Please design the soft pad of the trainer's right armrest, 300 a year. It is pushed on from outside after the metalwork is bolted up, and has to hide that metalwork.

From the pivot:
- A steel plate, 6.35 mm thick, runs from 250 mm forward to 42 mm behind, and from 42 mm above to 40 mm below.
- A shelf 208 × 40 mm stands out from its outer face, 29 mm up, centred 140 mm forward.
- The pivot post on the inner side is 63 mm in diameter, and the pivot screw's head is on the outer side.
- A 12 mm stop pin in the post, 24 mm below the pivot, comes through the plate and stands 13 mm out from it. It stays where it is when the armrest is swung up by 90°.
- An M8 rod runs forward 24 mm below the pivot, through a 19 mm block centred 36 mm forward. On its front end is a 26 mm finger roller, from 146 to 218 mm forward, which patients and staff must be able to turn. The rod leans outward toward the front, so that the roller reaches about 40 mm out from the plate.

A forearm rests on the pad with up to 400 N. It is wiped down often and pulled at by people standing up.

The steel inside carries the load, so the pad only has to be comfortable and cover it. It is moulded foam, because the recess has several depths that would be slow to cut.

The pad is 60 mm wide, 316 mm long and about 90 mm high at the pivot. Its underside runs from 50 mm below the pivot at 42 mm forward to 37 mm below at 138 mm forward, and covers the threaded rod. There it steps up to 8 mm below the pivot. The finger roller therefore hangs free under the pad and can be turned. The 8 mm left behind the roller is for its travel.

The inner face is open until the pad is on. A shallow pocket, 12.35 mm deep, takes the plate, with a slit for the shelf 40 mm deeper. Round the pivot a 65 mm recess clears the post, the stop pin and the screw head. Further recesses clear the block and, as a slot 10 mm high, the rod. They go 54 mm deep and leave 6 mm of foam outside.

Above the shelf there is 11 to 21 mm of foam under the forearm. Outer edges are rounded to 9 mm where arms rub, inner ones to 4 mm. The pad is glued to the plate.

The underside stays low for the sake of the rod and the plate. If it rose to 13 mm below the pivot at 112 mm forward, the rod's recess would break out below and leave the rod bare from 82 to 146 mm forward. Under the plate's lower front corner only 3 mm of foam would be left, and the 4 mm rounding would take it to a sharp lip that can tear. Now almost 9 mm is left there.

The pad alone would leave the plate's inner face bare, 6 mm inside the pocket. A 2 mm ABS sheet, 306 × 92 mm with a 65 mm hole for the post, therefore closes the inner face. It lies flush in a rebate 2 mm deep, 5 mm in from the pad's edge. The sheet is asked of the designer of the armrest's steelwork, because it must be slipped over the post before the plate is bolted on. It is glued to the pad last. Seen from the inner side, 13 mm of rod stays bare between sheet and roller.

The model, in CadQuery:

```python
"""Right armrest, mirrored from the left one. From the pivot, x points back and y up; the inner face lies at z = 0, and the pad reaches outward to z = -60."""

import math
import cadquery as cq

THICK_PLATE = 6.35
ARMREST_Y = (250, 310)
ARMREST_CORE_Y = 256
ARMREST = [(-270, 45, 14), (-150, 54, 500), (54, 34, 16), (48, -50, 46), (-42, -50, 60), (-138, -37, 14), (-138, -8, 6), (-205, -6, 60), (-244, -10, 24)]  # from its pivot; it covers the adjuster's rod, and steps up over the roller
ARMREST_EDGES = (4, 9)
ARMREST_STOP_R = 24
INNER_SHEET = (5, 2)  # how far in from the pad's edge it lies, and its thickness
SHELF, SHELF_AT = (208, 40, 2.28), (-140, 29)  # on each armrest's core, under the forearm


def outline(points):
    """A closed line through these corners, each rounded to its own radius."""
    corners = [cq.Vector(x, y) for x, y, _ in points]
    path = cq.Workplane("XY")
    for k, p in enumerate(corners):
        radius = points[k][2]
        a, b = (corners[k - 1] - p).normalized(), (corners[(k + 1) % len(corners)] - p).normalized()
        half = a.getAngle(b) / 2
        reach = radius / math.tan(half)
        middle = p + (a + b).normalized() * (radius * (1 / math.sin(half) - 1))
        start, end = p + a * reach, p + b * reach
        path = path.lineTo(start.x, start.y) if k else path.moveTo(start.x, start.y)
        path = path.threePointArc((middle.x, middle.y), (end.x, end.y))
    return path.close()


def window(x0, y0, x1, y1, height, radius=12):
    return (
        cq.Workplane("XY", origin=(x0, y0, 0))
        .box(x1 - x0, y1 - y0, height, centered=False)
        .edges("|Z")
        .fillet(radius)
    )


ARMREST_CORE = [(-250, 36, 8), (-150, 42, 400), (42, 24, 12), (40, -40, 36), (-58, -40, 20), (-105, 10, 60), (-250, 18, 8)]
LUG_X = -36
POCKET_H = 54


def armrest_pocket():
    """It takes the core, its shelf, the lug and the adjuster's rod, and the sheet that shuts them in."""
    core = ARMREST_CORE_Y + THICK_PLATE - ARMREST_Y[0]
    sheet = outline(ARMREST).offset2D(-INNER_SHEET[0]).extrude(INNER_SHEET[1])
    shelf = (
        cq.Workplane("XY")
        .moveTo(SHELF_AT[0], SHELF_AT[1] + SHELF[2] / 2)
        .rect(SHELF[0], SHELF[2])
        .extrude(core + SHELF[1])
    )
    return (
        sheet
        .union(outline(ARMREST_CORE).extrude(core))
        .union(shelf)
        .union(cq.Workplane("XY").circle(32.5).extrude(POCKET_H))
        .union(window(-150, -ARMREST_STOP_R - 5, 0, 5 - ARMREST_STOP_R, POCKET_H, 3))
        .union(window(LUG_X - 13, -ARMREST_STOP_R - 13, 0, 13 - ARMREST_STOP_R, POCKET_H, 4))
    )


def make_left_armrest():
    """z points outward from its inner face."""
    return (
        outline(ARMREST)
        .extrude(ARMREST_Y[1] - ARMREST_Y[0])
        .faces(">Z").edges().fillet(ARMREST_EDGES[1])
        .faces("<Z").edges().fillet(ARMREST_EDGES[0])
        .cut(armrest_pocket())
    )


result = make_left_armrest().mirror("XY")
```
